I need the body of the hydraulic cylinder that swings the arm round. It runs on oil at 120 bar, with sea water outside.

Measure along the cylinder from its foot pin. The foot sits in a clevis 10.4 wide on a 10 mm pin, in a lined bush 12 across and 10 long. The piston is 19.94 across and 12 long. Its PTFE ring lies in a groove 2.2 wide at mid-length, and mustn't cross any edge or port. The piston's back face travels from 24.5 to 63.0.

A gland screws into the open end by M24 x 1, with its shoulder at 91 and its inner end at 75. Its O-ring seals at 79.5 in a bore of 21. Two hoses with M5 fittings come in from one side, parallel to the foot pin. The rod pulls with 2.8 kN. One an arm, 40 a year.

Stainless 316 takes both the sea and a ground bore. The barrel is turned from bar, 27 outside and 20 inside. Where the bore widens to 21, the port collars back it with a wall of 5.5 mm, or 5 mm under the flat. Only its last millimetre, from 80 to 81, has 3 mm. The oil pushes the gland's O-ring out to 80.8, and the ring presses on the wall as hard as the oil does, so that millimetre sees at most 12 x 21 / 6 = 42 MPa. The 3.5 mm between the collars sees 12 x 20 / 7 = 34 MPa.

The ports are placed for the piston ring. At the closed end the port opens into a pocket and a 21 mm run-out that stops at 28.7, and the ring's groove never comes below 29.4. At the open end the bore starts to widen at 70.8, and the groove stops at 70.1. So the ring always stays on ground metal.

M5 threads need more depth than the wall gives. Two collars, 32 across, thicken it at 26 and 74.5, and a flat across both seats the fittings.

The foot is milled to 10 thick and reamed to 12. Its weakest section, beside the hole, is about 71 mm², which carries 2.8 kN at 40 MPa. The bore is ground and honed last, after tumbling.

The model, in FreeCAD:

```python
"""Slew barrel."""

import FreeCAD as App
import Part
from FreeCAD import Vector
import math

EYE_T = 10
EYE_D = 12
RAM_BORE = 20
RAM_D = 27
RAM_FLOOR = 24.5
RAM_END = 91
RAM_PORTS = (26, 74.5)
RAM_COLLAR_R, RAM_PORT_FACE, RAM_RELIEF, RAM_THREAD, RAM_POCKET, RAM_RUN_OUT = 16, 15.5, 21, 24, (16, 2.5), 4.2
X, Z = Vector(1, 0, 0), Vector(0, 0, 1)
SIDES = (-1, 1)


def rod(at, way, d, length):
    return Part.makeCylinder(d / 2, length, at, way)


def block(xs, ys, zs):
    size = [abs(b - a) for a, b in (xs, ys, zs)]
    return Part.makeBox(*size, Vector(min(xs), min(ys), min(zs)))


def eye(pin):
    """Flats and pin hole at a cylinder's end."""
    flats = [block((s * EYE_T / 2, s * (EYE_T / 2 + 10)), (-15, 15), (-13, 13)) for s in SIDES]
    return flats + [rod(pin * -EYE_T, pin, EYE_D, 2 * EYE_T)]


pin = X

r, b, relief, mouth = RAM_D / 2, RAM_BORE / 2, RAM_RELIEF / 2, RAM_THREAD / 2
collars = [corner for z in RAM_PORTS for corner in ((r, z - 5.5), (RAM_COLLAR_R, z - 5.5), (RAM_COLLAR_R, z + 5.5), (r, z + 5.5))]
points = [(10, -10 + 7), (10, 14), (r, 18), *collars, (r, RAM_END - 0.3), (r - 0.3, RAM_END), (mouth, RAM_END), (mouth, RAM_END - 8), (relief, RAM_END - 10),
          (relief, RAM_PORTS[1] - 2.5), (b, RAM_PORTS[1] - 3.7), (b, RAM_FLOOR), (0, RAM_FLOOR),  # the relief keeps the piston's ring off the port's edge
          (0, -10), (10 - 7, -10)]
corners = [Vector(x, 0, z) for x, z in points]
middle = Vector(10 - 7 + 7 * math.sqrt(0.5), 0, -10 + 7 - 7 * math.sqrt(0.5))
foot = Part.Arc(corners[-1], middle, corners[0]).toShape()
profile = Part.Wire([foot] + Part.makePolygon(corners).Edges)
part = Part.Face(profile).revolve(Vector(0, 0, 0), Z, 360)

cuts = [
    rod(Vector(0, 0, RAM_FLOOR), -Z, *RAM_POCKET),
    rod(Vector(0, 0, RAM_FLOOR), Z, RAM_RELIEF, RAM_RUN_OUT),  # the foot's port opens into the pocket and this run-out, which the ring never reaches
    block((RAM_PORT_FACE, 20), (-20, 20), (0, RAM_END)),
]
cuts += eye(pin)
for z in RAM_PORTS:
    cuts.append(rod(Vector(7, 0, z), X, 5, r))  # M5
for tool in cuts:
    part = part.cut(tool)

result = part.removeSplitter()
Part.show(result)
```
